A headband senses the wearer's bite with two electrodes on its inner side. Hands and hair near its outside would disturb them, so we need an earthed screen there. It is also the face that people see, and should run round the forehead to behind the right ear.

Heights count from the band's lower edge, angles from the middle of the forehead toward the left ear. The band is 24 mm high and, outside, an oval of 202 x 166 mm. A thick edging covers its lowest 7 mm. The electrodes lie from 2 to 22 mm high and from 74 to 106 degrees. A pocket with the circuit board starts at 109 degrees; its earth wire arrives at 103 degrees, 11 mm up. The band stretches a little and is worn for hours. Ten a year.

A screen on a soft band must conduct and still bend with it, which rules out foil. I use silver-plated fabric, 0.5 mm thick. The earth wire can be sewn to it with silver thread, so there is no solder joint to crack.

It is a plain strip, cut flat and shaped round the band: 15 mm high and about 362 mm long, from -110 to 104 degrees. Its lower edge is at 8 mm, 1 mm above the edging, and its upper edge at 23 mm, 1 mm below the band's. At the left it stops short of the pocket, so that the pocket can be sewn down by itself.

The edging has a price. The lowest 6 mm of the electrodes' 20 mm have no screen in front of them, nor do their last 2 degrees. Whether a hand near the edging upsets the signal is to be tested.

CAD program (OpenSCAD, mm):

```openscad
// Shield. Silver-plated cloth, like both electrodes; the wires are sewn on with silver thread.
//
// x points up from the shield's lower edge, which is 8 mm above the band's; y points to the forehead, z to the left ear.

$fn = 360;

FABRIC_T = 0.5;
HEAD_R = 72;
HEAD_CENTRES = [27, 36];
HEADBAND_T = 2;
SHIELD_X = [0, 15];
SHIELD_SPAN = [-110, 104];

// Directions of the outward normal from first to last, with the joints between the oval's arcs among them.
function oval_normals(centres, first, last) =
    let (
        half = atan2(centres[1], centres[0]),
        joints = [for (k = [-1:1], side = [-1, 1]) k * 180 + side * half],
        marks = [first, for (a = joints) if (a > first + 0.01 && a < last - 0.01) a, last]
    )
    [
        for (i = [0:len(marks) - 2])
            let (turn = marks[i + 1] - marks[i], steps = ceil(turn * $fn / 360))
            for (j = [0:steps - 1]) marks[i] + turn * j / steps,
        last
    ];

// A point of a four-centre oval that is longest along y, by its outward normal (0 is +y, 90 is +z).
function oval_point(r, centres, normal) =
    let (c = cos(normal), s = sin(normal), big = r + norm(centres))
    abs(s) * centres[0] <= abs(c) * centres[1]
        ? [sign(c) * centres[0] + r * c, r * s]
        : [big * c, big * s - sign(s) * centres[1]];

// The section of a rolled strip, across x.
module strip_section(r, centres, thick, span) {
    normals = oval_normals(centres, span[0], span[1]);
    last = len(normals) - 1;
    polygon([
        for (a = normals) oval_point(r + thick, centres, a),
        for (i = [last:-1:0]) oval_point(r, centres, normals[i])
    ]);
}

module rolled(r, centres, thick, span, x) {
    translate([x[0], 0, 0])
        rotate([90, 0, 90])
            linear_extrude(height = x[1] - x[0])
                strip_section(r, centres, thick, span);
}

rolled(HEAD_R + HEADBAND_T, HEAD_CENTRES, FABRIC_T, SHIELD_SPAN, SHIELD_X);
```
